In a pool robot, a gearmotor sits in a dry box and drives a pulley out in the water. This shaft joins the two. Distances run outward from the gearhead's mounting face.

- Motor shaft: 8 mm steel, ends at 13, with a 3 mm cross hole at 9.
- Gearhead recess: 16.5 mm bore, starting at 4.
- Ball bearing 15 x 24 x 5 at 14.5 to 19.5.
- Lip seal 15 x 26 x 7 at 19.5 to 26.5, pushed on over the shaft's outer end.
- Pulley drive: a loose hexagonal pin, 8 mm across flats, whose inner end is at 24.
- The hull wall begins at 34.8.
- 6 N·m in a stall, 60 rpm, both ways.
- Pool water beyond the seal; none may get through to the motor.
- 20,000 a year.

Water must not find a way through the middle, so both ends are blind: an 8 mm bore for the motor shaft and a hexagonal socket for the pin, with 2.6 mm of solid metal between the drill points. The plain steel motor shaft stays on the dry side.

The shaft is 316 stainless, 15 mm in diameter and 28.5 mm long, turned from both ends and ground where bearing and seal run. It starts 4.5 mm from the gearhead face, just clear of the recess's floor, and ends at 33.

A 3 mm cross pin takes the torque: 6 N·m over 8 mm is 750 N on each shear face, or 106 MPa. The socket is broached 9.5 mm deep and bears over a good 8 mm behind its chamfer, at about 68 MPa, which steel stands. Its corners leave 2.8 mm of wall. A slim chamfer, 0.8 x 1.5 mm, at the outer end spares the seal's lip.

CAD program (FreeCAD, mm):

```python
"""Output shaft. Z runs outward from its inner end, which lies 4.5 mm outside the gearhead's mounting face.

Sizes that end in _Y are distances from the robot's middle plane; the gearhead's face is at 104.5.
"""

import math

import FreeCAD as App
import Part
from FreeCAD import Vector

PIN_HEX = 8
MOTOR_SHAFT_D = 8
CROSS_PIN_Y = 113.5
SHAFT_D = 15
SHAFT_Y = (109, 137.5)
SHAFT_BORE_DEPTH, SHAFT_CHAMFER, SHAFT_LEAD, CROSS_PIN_D = 9.5, 0.5, (0.8, 1.5), 3
SOCKET_DEPTH, SOCKET_DRILL_D, SOCKET_DRILL_DEPTH, SOCKET_MOUTH_D = 9.5, 8.2, 11.5, 9.6


def slope(length, degrees):
    return length * math.tan(math.radians(degrees))


def polar(radius, degrees):
    return radius * math.cos(math.radians(degrees)), radius * math.sin(math.radians(degrees))


def hexagon(flats):
    return [polar(flats / math.sqrt(3), a) for a in range(0, 360, 60)]


def sketch(points):
    """The face inside an outline."""
    return Part.Face(Part.makePolygon([*points, points[0]]))


def turned(corners):
    """An outline (radius, z) revolved about Z."""
    return sketch([Vector(x, 0, z) for x, z in corners]).revolve(Vector(0, 0, 0), Vector(0, 0, 1), 360)


def blind_hole(d, mouth, z0, z1):
    """A hole from z0 to z1, with a chamfered mouth and the drill's point."""
    return turned([(0, z0), (mouth / 2, z0), (d / 2, z0 + math.copysign((mouth - d) / 2, z1 - z0)), (d / 2, z1), (0, z1 + math.copysign(slope(d / 2, 31), z1 - z0))])


r, length = SHAFT_D / 2, SHAFT_Y[1] - SHAFT_Y[0]
shaft = turned([(0, 0), (r - SHAFT_CHAMFER, 0), (r, SHAFT_CHAMFER), (r, length - SHAFT_LEAD[1]), (r - SHAFT_LEAD[0], length), (0, length)])
shaft = shaft.cut(blind_hole(MOTOR_SHAFT_D, MOTOR_SHAFT_D + 2 * SHAFT_CHAMFER, 0, SHAFT_BORE_DEPTH))
shaft = shaft.cut(blind_hole(SOCKET_DRILL_D, SOCKET_MOUTH_D, length, length - SOCKET_DRILL_DEPTH))
socket = sketch([Vector(x, y, length) for x, y in hexagon(PIN_HEX + 0.1)])
shaft = shaft.cut(socket.extrude(Vector(0, 0, -SOCKET_DEPTH)))
shaft = shaft.cut(Part.makeCylinder((CROSS_PIN_D - 0.02) / 2, 2 * SHAFT_D, Vector(-SHAFT_D, 0, CROSS_PIN_Y - SHAFT_Y[0]), Vector(1, 0, 0)))

result = shaft
Part.show(result)
```
